- Carries a camera's base between two upright rods of a gimbal cradle.
- Rods: 14 mm across, 184 mm between centres. The bar slides on them by hand to balance the camera, then is fixed without tools.
- The camera's base straddles the bar with a channel 20.1 mm wide and 14.1 mm deep. It slides sideways along it, and thumb screws press on the bar's front face.
- The base is 60 mm wide and needs 30 mm of travel each way from the middle.
- Camera and base weigh about 0.7 kg; a hard landing multiplies that by 6.5.
- Any weight here has to be turned by the gimbal's motors.
- 40 a year.

The bar slides on its rods, guides the base along its length, and has to stay light. It is milled from 6061-T6, 20 × 14 mm in section to fit the base's channel.

At each end an eye, 22 mm across and 18 mm high, slides on its rod through a 14.1 mm hole. The extra height over the bar resists cocking. Each eye has an M4 thread for a thumb screw. Between the eyes, 162 mm of straight bar leaves the base 51 mm of travel one way, and 35 mm the other, where a lead clip is stuck to the back.

Four slots, 35 × 13 mm, take out the middle and leave two rails 3.5 mm thick with 5 mm ribs between. The worst landing puts 45 N at mid-span: 2.1 N m on 229 mm³, or 9 MPa, so the removed metal isn't missed.

CAD program (build123d, mm):

```python
"""Cross bar."""

from math import cos, radians, sin
from build123d import *

ROD_X = 92
ROD_D = 14
BAR_W = 20
BAR_H = 14
BAR_EYE_D = 22
BAR_EYE_H = 18
BAR_KNOBS = (-25, 0)
BAR_WINDOW, BAR_WINDOW_STEP = (35, 13), 40
BASE = (Align.CENTER, Align.CENTER, Align.MIN)
Z = Vector(0, 0, 1)


def polar(radius, angle):
    return radius * cos(radians(angle)), radius * sin(radians(angle))


def hole(d, depth, along, *points):
    with Locations(*[Location(Plane(p, z_dir=along)) for p in points]):
        Cylinder(d / 2, depth, align=BASE, mode=Mode.SUBTRACT)


eyes = [(-ROD_X, 0, -BAR_H / 2), (ROD_X, 0, -BAR_H / 2)]
with BuildPart() as bar:
    Box(2 * ROD_X, BAR_W, BAR_H)
    with Locations(*eyes):
        Cylinder(BAR_EYE_D / 2, BAR_EYE_H, align=BASE)
    with BuildSketch():
        with GridLocations(BAR_WINDOW_STEP, 1, 4, 1):
            SlotOverall(*BAR_WINDOW)
    extrude(amount=BAR_H, both=True, mode=Mode.SUBTRACT)
    hole(ROD_D + 0.1, BAR_EYE_H, Z, *eyes)
    for (x, _, _), angle in zip(eyes, BAR_KNOBS):
        hole(4, BAR_EYE_D / 2 + 1, Vector(polar(1, angle - 90)), (x, 0, 1))

result = bar.part
```
